This plate is the body of a small toy car and carries everything else; pupils should see the drive below it, and 4,000 are needed a year. From the centre of its underside, x to the rear and y to the right, it sits on four blocks, 15 mm long and 22 mm wide, centred at x ±35, y ±18.5, which pivot on the axles at x ±35 and take M3 bolts at y ±12.5 and ±21.5; M3 also at (0, -1), M2 at (7.5, 20.5) and (23.5, 20.5), and M2 at (20.5, ±10) for a motor carrier that must shift 0.2 mm to settle. An 18.8 mm gear turns about the rear axle, 7 mm below, between y 1 and 4; a 3 mm square switch knob slides 3 mm about (15.5, 20.5); two pairs of 1.3 mm leads pass at x -13.5, y -5 and 21; and a hand presses with 50 N at (20.5, -20).

The plate is flat, must be seen through and has many holes, so I laser cut it from clear acrylic sheet, with no tool to pay for.

At 85 x 60 mm it ends flush with the blocks lengthwise and 0.5 mm beyond them at the sides. The gear reaches above the plate, so a notch 15 mm wide and 17 mm long opens from the rear edge, as wide as the gap between the blocks. Its corners have 2 mm radii.

M3 holes are 3.2 mm, close enough to place the blocks. M2 holes are 2.4 mm, which gives the carrier its 0.2 mm. The knob's slot is 8.4 x 4 mm, and each lead hole 3.5 mm for two wires.

Thickness is 2 mm. The hand's moment is 50 x 55.5 x 14.5/70 = 575 N mm. On the nearer half alone, less its holes, that is 33 MPa, against about 70 for the sheet. The holes raise this locally, so the load needs a test.

The part in CadQuery (millimetres):

```python
"""Deck."""

import cadquery as cq

wheelbase = 70
block_screw_ys = (12.5, 21.5)
m3_hole = 3.2
m2_hole = 2.4  # lets the saddle settle on the rear axle
deck_l, deck_w, deck_t, deck_r = 85, 60, 2, 6
notch_w, notch_l, notch_r = 15, 17, 2  # clears the crown gear
spare_hole_d = 3
wire_hole_d, wire_hole_x, wire_hole_ys = 3.5, -13.5, (-5, 21)
saddle_x, saddle_screw_y = 20.5, 10  # its two screws
switch_x, switch_y = 15.5, 20.5
switch_screw_pitch = 16
slot_l, slot_w, slot_r = 8.4, 4, 0.8
holder_y = -1
front_x, rear_x = -wheelbase / 2, wheelbase / 2
block_screws = [(x, side * y) for x in (front_x, rear_x) for side in (-1, 1) for y in block_screw_ys]
saddle_screws = [(saddle_x, side * saddle_screw_y) for side in (-1, 1)]
switch_screws = [(switch_x + side * switch_screw_pitch / 2, switch_y) for side in (-1, 1)]


def deck_holes():
    return [(m2_hole, saddle_screws + switch_screws),
            (spare_hole_d, [(saddle_x, 0)]),
            (m3_hole, block_screws + [(0, holder_y)]),
            (wire_hole_d, [(wire_hole_x, y) for y in wire_hole_ys])]


notch = cq.Workplane("XY").center(deck_l / 2, 0).rect(2 * notch_l, notch_w).extrude(deck_t)
deck = (
    cq.Workplane("XY")
    .rect(deck_l, deck_w)
    .extrude(deck_t)
    .edges("|Z")
    .fillet(deck_r)
    .cut(notch)
    .edges("|Z")
    .filter(lambda e: abs(e.Center().y) < notch_w)
    .fillet(notch_r)
)

for d, places in deck_holes():
    deck = deck.cut(cq.Workplane("XY").pushPoints(places).circle(d / 2).extrude(deck_t))

slot = (
    cq.Workplane("XY")
    .center(switch_x, switch_y)
    .rect(slot_l, slot_w)
    .extrude(deck_t)
    .edges("|Z")
    .fillet(slot_r)
)
deck = deck.cut(slot)

result = deck
```
